- Two of these, back to back, make the rim of a delivery robot's wheel. Four wheels a robot: 80 a year.
- Datum: the wheel's mid-plane, where the halves meet.
- Tyre: foam-filled 200 x 50, bead seat 94 mm in diameter and 30 mm wide over both halves. It can't be stretched over a fixed flange.
- Hub: a 40 mm barrel passes through. A 76 mm flange on one side and a plate on the other clamp both halves with four M6 screws on a 60 mm circle.
- Cover: three sprung tabs, evenly spaced and 12 mm wide, reach inside the rim at a radius of 43.8 mm. Their hooks stand out 1 mm, and their holding faces lie 10 mm from the mid-plane. It must come off again with a thin pick from behind.
- Load: 1,050 N radially off a step; 10.5 N m of drive torque.
- Rain and road dirt.

A rim split on its mid-plane lets the tyre go on unstretched, and two equal halves need only one drawing. At 80 a year, sintered PA12 needs no tooling and makes the snap windows in the same step.

Each half is a dish. A 5 mm web takes the screws. A 3 mm wall forms 15 mm of the 94 mm bead seat, and ends in a 3 mm flange of 108 mm diameter that holds the bead sideways. The bore is 40.3 mm, so it centres on the hub and still slides on.

The torque puts 10.5 / 0.03 / 4 = 88 N on each screw. Even on one web that is only 3 MPa.

Three windows, 16 mm wide, pierce the wall. Their edge lies 10.3 mm from the mid-plane, so the hooks snap in with 0.3 mm of play. A 4.5 mm hole through the web at each window lets the pick in from behind. A hook lets go only when its tab is pushed inward, from outside a radius of 43.8 mm. Holes at a radius of 41 mm would end at 41 + 2.25 = 43.25 mm, and the pick would meet the tab's end. At 43 mm they would leave 45.25 - 43.8 = 1.45 mm outside the tab, too tight for a 1.5 mm pick. So they sit at 43.5 mm and leave 45.75 - 43.8 = 1.95 mm, and 47 - 45.75 = 1.25 mm of nylon stays under the bead. The pick must also clear the inner half's wall, at a radius of 44 mm, so it goes in at a slant of about 6 degrees, tip outward. Straightened, it presses the tab inward.

The screws let the halves go together in four positions, but the pick holes line up in only one. They are lined up before the screws go in.

The part in OpenSCAD (millimetres):

```openscad
// Rim half.

$fn = 192;

BEAD_R = 47;
BEAD_HALF = 15;
RIM_WALL = 3;
RIM_WEB = 5;
RIM_FLANGE_R = 54;
HUB_D = 40;
WHEEL_BOLT_R = 30;
CLIP_ANGLES = [60, 180, 300];
CLIP_Z = 10;

function polar(r, degrees) = [r * cos(degrees), r * sin(degrees)];

function xy(p) = [p[0], p[1]];

// Holes through a wall, along z at each place.
module holes(d, at, reach = 8) {
    for (p = at)
        translate([p[0], p[1], -reach])
            cylinder(d = d, h = 2 * reach);
}

// The corners of an outline; a third number breaks that corner by so much.
function chamfered(points) = [
    for (i = [0 : len(points) - 1])
        let (
            n = len(points),
            a = xy(points[(i + n - 1) % n]),
            b = points[i],
            c = xy(points[(i + 1) % n])
        )
        each (len(b) > 2
            ? [for (q = [a, c]) xy(b) + (q - xy(b)) * b[2] / norm(q - xy(b))]
            : [b])
];

// Revolves an outline of (r, z) about z.
module turned(profile) {
    rotate_extrude()
        polygon(chamfered(profile));
}

WHEEL_BOLTS = [for (k = [0 : 3]) polar(WHEEL_BOLT_R, 45 + 90 * k)];

// Two of them, back to back, pinch the tyre's bead.
module rim_half() {
    well = BEAD_R - RIM_WALL;
    lip = BEAD_HALF + RIM_WALL;

    difference() {
        turned([
            [HUB_D / 2 + 0.15, 0, 0.5],
            [BEAD_R, 0, 0.5],
            [BEAD_R, BEAD_HALF],
            [RIM_FLANGE_R, BEAD_HALF],
            [RIM_FLANGE_R, lip],
            [well, lip, 0.8],
            [well, RIM_WEB],
            [HUB_D / 2 + 0.15, RIM_WEB, 0.5]
        ]);
        holes(6.6, WHEEL_BOLTS);
        // the pick that frees the cover passes here, outside the cover's tabs
        holes(4.5, [for (a = CLIP_ANGLES) polar(well - 0.5, a)]);
        for (a = CLIP_ANGLES)
            rotate([0, 0, a])
                translate([BEAD_R, 0, CLIP_Z - 2])
                    cube([4 * RIM_WALL, 16, 4.6], center = true);
    }
}

rim_half();
```
